A toy dog's leg gearbox is closed by this lid; two per dog, 200,000 a year. Datum: output axis at (0, 0), seam at z 0, lid toward +z, y up.

- Output sleeve, acetal: 8.57 mm across at z 3.1, tapering to 8.37 at 13.7. Output gear's top: z 2.9.
- Steel gear pins, 2 mm, end at z 13.9, at (14.5, -6.8), (15.2, 5.8) and (24.6, 12.2). Gear tops: 8.2, 11.7, 11.7.
- Motor along y at x 33.1: 20 mm round, 15 across flats, from y 3.5 to -21.5, half in the lid. It has a 6 mm boss on its upper end, a 10 mm boss on its lower end, and terminals on its +x flat at y -18.5.
- Gearcase: tapered spigots, 3.8 x 0.9 mm, with 2.3 mm screw pilots at (-18.3, 0), (0, -20), (44.9, 10), (8, 21.3).
- Angle sensor on the output shaft outside: 15 mm round, with a 10 mm tab upward.
- Torso boss, its top at (14.5, -15) and z 17.6, for a 2.6 mm screw.
- Worst load: 76 N at the output gear's teeth, and 0.8 N m into the mounting.

The lid is half of every bearing, so its place matters more than its strength. Tapered seats guide it onto the case's four spigots as the screws pull down, and leave it 0.05 mm of play a side.

Nylon suits the acetal sleeve that runs in it and takes drops. The sleeve's bearing is 10.6 mm long with 0.12 mm of play. It carries about 44 N of the 76, over 8.5 x 10.6 mm, or 0.5 MPa.

The pins stand in blind bores, capped outside, so they can't wander out. Posts 4.2 mm across reach to 0.2 mm from each gear and keep it in its plane. Two ribs cradle the motor and bear on one of its flats, which stops it turning. The room's corners have a radius of 1 mm. At 1.6 mm, the one beside the motor's lower end would cut up to 0.12 mm into the motor's edge; at 1 mm it clears that edge by 0.12 mm. Outside, the radius is 2.6 mm, which keeps the wall even. The case holds the motor's other half, so it must get the same two radii before the lid is made.

Outside, a low ring holds the sensor, with a gap for its tab. The foot has a slot open outward, which forgives small errors in the torso boss's place. Walls are 1.6 mm, and all features draw along z.

The part in CadQuery (millimetres):

```python
"""Gearcase lid."""

import math
import cadquery as cq

CASE_WALL = 1.6
CORE_DRAFT = 0.7
PIN_DRAFT = 0.55
PLAY = 0.1
FAR = 70
RUN, LEAD = 0.12, 0.3  # play across a greased journal; the chamfer at a bore's mouth
SHELL_SCREW, SMALL_SCREW = (2.6, 2.05, 2.9, 5.4, 5.6), (2.3, 1.8, 2.6, 4.9, 5.0)
STAGES = ((0.8, 12, 28, -25), (0.7, 10, 26, 87), (0.6, 10, 28, 34))
WORM_MODULE = 0.5
WORM_WHEEL = 24
WORM_D = 5
PIN = 2
PIN_LENGTH = 26
CASE_DEEP = 12.1
SLEEVE = 8.8
FIRST_GEAR, SECOND_GEAR, THIRD_GEAR, OUTPUT_GEAR = (-1.5, 1.5, 7, 11.7), (3.2, 8.6, 11.7), (-4.2, 3.5, 8.2), (-11.7, -5.9, -4.7, 2.9)
CASE = ((-14.3, -6), (-6, -14.5), (9, -17.7), (22, -17.7), (24.5, -21.7), (41, -21.7), (41, 17.3), (29, 19.4), (19, 19.4), (-6, 14.5), (-14.3, 6))
CASE_SCREWS, CASE_FOOT = ((-18.3, 0), (0, -20), (44.9, 10), (8, 21.3)), (14.5, -13, 17.6)
CASE_LUG, CASE_SPIGOT = 2.8, (3.8, 0.9)  # the lid's lugs, and the tapered spigots that locate them
MOTOR, MOTOR_FACE = (20, 15, 25, 2, 9.5), 3.5  # 130 can: across, flats, length, shaft, its length
POT = (15, 5, 8)


def tan(degrees):
    return math.tan(math.radians(degrees))


def polar(radius, degrees, centre=(0, 0)):
    return (centre[0] + radius * math.cos(math.radians(degrees)), centre[1] + radius * math.sin(math.radians(degrees)))


def peg(at, z0, z1, d, draft=0.0):
    """A round post, d across at z0, that widens by the draft toward z1."""
    high = abs(z1 - z0)
    base = cq.Vector(at[0], at[1], min(z0, z1))
    if not draft:
        return cq.Workplane(obj=cq.Solid.makeCylinder(d / 2, high, base))
    low_r, high_r = d / 2, d / 2 + high * tan(draft)
    if z1 < z0:
        low_r, high_r = high_r, low_r
    return cq.Workplane(obj=cq.Solid.makeCone(low_r, high_r, high, base))


def rod(start, d, length):
    """A cylinder that lies along Y, toward -Y if the length is negative."""
    return cq.Workplane("XZ", origin=start).circle(d / 2).extrude(-length)


def brick(x0, x1, y0, y1, z0, z1, draft=0.0):
    """A block with these sides at z0 that widens by the draft toward z1."""
    if not draft:
        return cq.Workplane("XY", origin=(x0, y0, z0)).box(x1 - x0, y1 - y0, z1 - z0, centered=False)
    return taper(((x0, y0), (x1, y0), (x1, y1), (x0, y1)), z0, z1, draft)


def shifted(points, by):
    """The points moved square to their line: outward, on an outline that runs anticlockwise."""
    out, count = [], len(points)
    for k, point in enumerate(points):
        here = cq.Vector(*point)
        before = (here - cq.Vector(*points[k - 1])).normalized()
        after = (cq.Vector(*points[(k + 1) % count]) - here).normalized()
        mean = (before + after).normalized()
        out.append((point[0] + by * mean.y / mean.dot(before), point[1] - by * mean.x / mean.dot(before)))
    return tuple(out)


def outline(points, z=0.0, corner=0.0):
    wire = cq.Wire.makePolygon([cq.Vector(x, y, z) for x, y in points], close=True)
    if not corner:
        return wire
    face = cq.Face.makeFromWires(wire)
    return face.fillet2D(corner, face.Vertices()).outerWire()


def taper(points, z0, z1, draft, corner=0.0):
    """A prism on an anticlockwise outline that widens by the draft toward z1."""
    grow = abs(z1 - z0) * tan(draft)
    ends = [outline(points, z0, corner), outline(shifted(points, grow), z1, corner and corner + grow)]
    return cq.Workplane(obj=cq.Solid.makeLoft(ends, True))


def lead_in(at, mouth, d, deep=LEAD):
    """The chamfer at the mouth of a bore."""
    return peg(at, mouth + deep + 0.2, mouth - 0.1, d - 0.4, 45)


WORM_CENTRES = (WORM_MODULE * WORM_WHEEL + WORM_D) / 2
CLUTCH_FACES = (OUTPUT_GEAR[0] - PLAY, OUTPUT_GEAR[1] - PLAY)
CLUTCH_MIDDLE = sum(CLUTCH_FACES) / 2


def sleeve(z):
    """The diameter of the output sleeve, which is thickest inside the gearcase and tapers both ways from there."""
    return SLEEVE - 2 * abs(z - CLUTCH_MIDDLE) * tan(PIN_DRAFT)


def gear_centres():
    centres = [(0, 0)]
    for module, pinion, wheel, way in STAGES:
        centres.append(polar(module * (pinion + wheel) / 2, way, centres[-1]))
    return centres


CENTRES = gear_centres()
MOTOR_X = CENTRES[3][0] + WORM_CENTRES
GEAR_ENDS = (THIRD_GEAR[-1], SECOND_GEAR[-1], FIRST_GEAR[-1])
POT_TAB = (5, 10.5)


def case_body(depth):
    """The outside, or at the wall's depth the room, whose 1 mm corners clear the motor's edge."""
    return taper(shifted(CASE, CASE_WALL - depth + 0.15), 0, CASE_DEEP + CASE_WALL - depth, -CORE_DRAFT, corner=2.6 - depth)


floor, top = CASE_DEEP, CASE_DEEP + CASE_WALL

# A motor can along Y, its flats square to X.
flat = MOTOR[1] / 2 + 0.05
can = rod((MOTOR_X, MOTOR_FACE + PLAY, 0), MOTOR[0] + 2 * 0.05, -(MOTOR[2] + 2 * PLAY)).intersect(
    brick(MOTOR_X - flat, MOTOR_X + flat, -FAR, FAR, -FAR, FAR)
)
ribs = [
    brick(MOTOR_X - MOTOR[1] / 2 - 1.3, CASE[5][0] + 1, y - 0.6, y + 0.6, 3, top, CORE_DRAFT).cut(can)
    for y in (MOTOR_FACE - 4, MOTOR_FACE - 17)
]
ribs[0] = ribs[0].cut(brick(0, MOTOR_X - MOTOR[1] / 2 + 4, -FAR, FAR, 0, FAR, -CORE_DRAFT))
ribs[1] = ribs[1].cut(peg(CENTRES[1], 0, FAR, 21, -CORE_DRAFT)).cut(brick(0, MOTOR_X - 4, -FAR, FAR, 0, FAR, -CORE_DRAFT))
nose = brick(MOTOR_X - 4.5, CASE[5][0] + 1, MOTOR_FACE + 0.2, MOTOR_FACE + 1.4, -1, top, 0.5).cut(
    rod((MOTOR_X, 0, 0), 6 + 2 * PLAY, 10)
)
pin_end = PIN_LENGTH - CASE_DEEP + PLAY
mouths = [(at, end + 0.2) for at, end in zip(CENTRES[1:], GEAR_ENDS)]
mouth = OUTPUT_GEAR[-1] + 0.2
bearing = peg((0, 0), mouth, top, SLEEVE + 2.4, CORE_DRAFT)

case = case_body(0)
for at in CASE_SCREWS:
    case = case.union(peg(at, CASE_LUG, 0, SMALL_SCREW[4] + 0.6, 1))
for at in CASE_SCREWS:
    case = case.cut(peg(at, 0, CASE_SPIGOT[1] + PLAY, CASE_SPIGOT[0] + PLAY, -12))

x, y, z = CASE_FOOT
case = case.union(taper(((x - 4, y - 2), (x + 4, y - 2), (x + 4, y), (x - 4, y)), top - 0.3, z + 3, -0.5))

pot_rim = (
    peg((0, 0), top - 0.3, top + 3, POT[0] + 2.8)
    .cut(peg((0, 0), top, top + 4, POT[0] + 2 * PLAY))
    .cut(brick(-POT_TAB[0] - PLAY, POT_TAB[0] + PLAY, 0, FAR, top, FAR))
)
case = case.union(pot_rim)

room = case_body(CASE_WALL)
for part in (*ribs, nose, bearing):
    room = room.cut(part)
case = case.cut(room)

for at, z_mouth in mouths:
    case = case.union(peg(at, z_mouth, floor + 0.5, 4.2, CORE_DRAFT))
    case = case.union(peg(at, pin_end + 1, top - 0.5, 4.4, 3))

# The seat of the motor's end boss, and the window for its terminals.
end = MOTOR_FACE - MOTOR[2]
case = case.cut(rod((MOTOR_X, end + 1, 0), 10 + 2 * PLAY, -FAR))
case = case.cut(brick(CASE[5][0] - 1, FAR, end + 1, end + 5.5, 6, -1, 2))

case = case.cut(peg((0, 0), top + 1, 0, sleeve(top + 1) + RUN, PIN_DRAFT))
for at in CENTRES[1:]:
    case = case.cut(peg(at, pin_end, -floor, PIN + PLAY / 2, PIN_DRAFT))
case = case.cut(lead_in((0, 0), mouth, sleeve(mouth) + RUN))
for at, z_mouth in mouths:
    case = case.cut(lead_in(at, z_mouth, PIN + 2 * PLAY))

for at in CASE_SCREWS:
    case = case.cut(peg(at, CASE_LUG + 1, -1, SMALL_SCREW[2]))
for at in CASE_SCREWS:
    case = case.cut(peg(at, CASE_LUG, FAR, SMALL_SCREW[3] - 0.2, 0.5))

slot = SHELL_SCREW[2] / 2
case = case.cut(
    brick(x - slot, x + slot, y - 3, y + 1, z, z + 4, 1).union(rod((x, y - 3, z), 2 * slot, 4))
)

result = case
```
